A bag gripper carries its own air regulator, valve bank and junction box, about 1.5 kg in all, on a panel hung from the front edge of its 12.7 mm top plate. With the middle of that plate's upper front edge as datum, x to the right and y up, three M5 threads lie at y = -6.35, x = -70, 40 and 150. The units have M5 threads too: regulator (-62, -46) and (-38, -74), valves (13, -48) and (157, -48), box (30, -136) and (120, -136). Six air tubes of 6 mm leave the valves' back around (45, -48), their centres spread over 40 x 20 mm, and the box's leads pass back at (75, -136). The bag's top comes up to the raised press's lower face at y = -208. The gripper swings fast, so weight counts. 120 a year, dusty air.

Everything here lies in one plane, so the panel is a flat laser-cut sheet with no bends. I choose 5052-H32 aluminium, 3.04 mm thick, powder coated: it weighs about a third of steel, and the units' screwed-on bodies stiffen it.

It is 263 mm wide, from x = -95 to 168, and hangs down 180 mm. That carries the box's screws and ends 28 mm above the highest place that the bag can reach.

A window of 50 x 32 mm behind the valves lets all six tubes through to the cylinders. A 16 mm hole behind the box does the same for the leads, with a grommet against the sheet's edge.

No unit is fixed at the lower left, so a corner of 100 x 75 mm is cut away. All nine screw holes are 5.5 mm, cut in the same pass, so nothing has to be drilled or tapped.

CAD program (CadQuery, mm):

```python
"""Valve panel."""

import cadquery as cq

T3 = 3.04
T13 = 12.7
PANEL_X, PANEL_DROP, PANEL_SCREWS, PANEL_HOLE = (-95, 168), 180, (-70, 40, 150), 16
REGULATOR_AT, VALVES_AT, IO_BOX_AT = (-50, -60), (85, -48), (75, -136)
CLEAR = {4: 4.5, 5: 5.5, 6: 6.6, 8: 9, 10: 11, 12: 13.5, 16: 17.5, 20: 22}
REGULATOR_SCREWS, VALVE_SCREWS, IO_BOX_SCREWS = [(-12, 14), (12, -14)], [(-72, 0), (72, 0)], [(-45, 0), (45, 0)]
PANEL_UNITS = ((REGULATOR_AT, REGULATOR_SCREWS), (VALVES_AT, VALVE_SCREWS), (IO_BOX_AT, IO_BOX_SCREWS))


def rounded_plate(x, y, width, height, radius):
    return cq.Workplane("XY").moveTo(x, y).rect(width, height).extrude(T3).edges("|Z").fillet(radius)


screws = [(x, -T13 / 2) for x in PANEL_SCREWS]
screws += [(at[0] + x, at[1] + y) for at, unit_screws in PANEL_UNITS for x, y in unit_screws]

panel = (
    rounded_plate(sum(PANEL_X) / 2, -PANEL_DROP / 2, PANEL_X[1] - PANEL_X[0], PANEL_DROP, 6)
    .cut(rounded_plate(PANEL_X[0], -PANEL_DROP, 200, 150, 10))
    .cut(rounded_plate(VALVES_AT[0] - 40, VALVES_AT[1], 50, 32, 4))  # way for the air tubes
    .cut(cq.Workplane("XY").moveTo(*IO_BOX_AT).circle(PANEL_HOLE / 2).extrude(T3))  # and for the switches' leads
    .cut(cq.Workplane("XY").pushPoints(screws).circle(CLEAR[5] / 2).extrude(T3))
)

result = panel
```
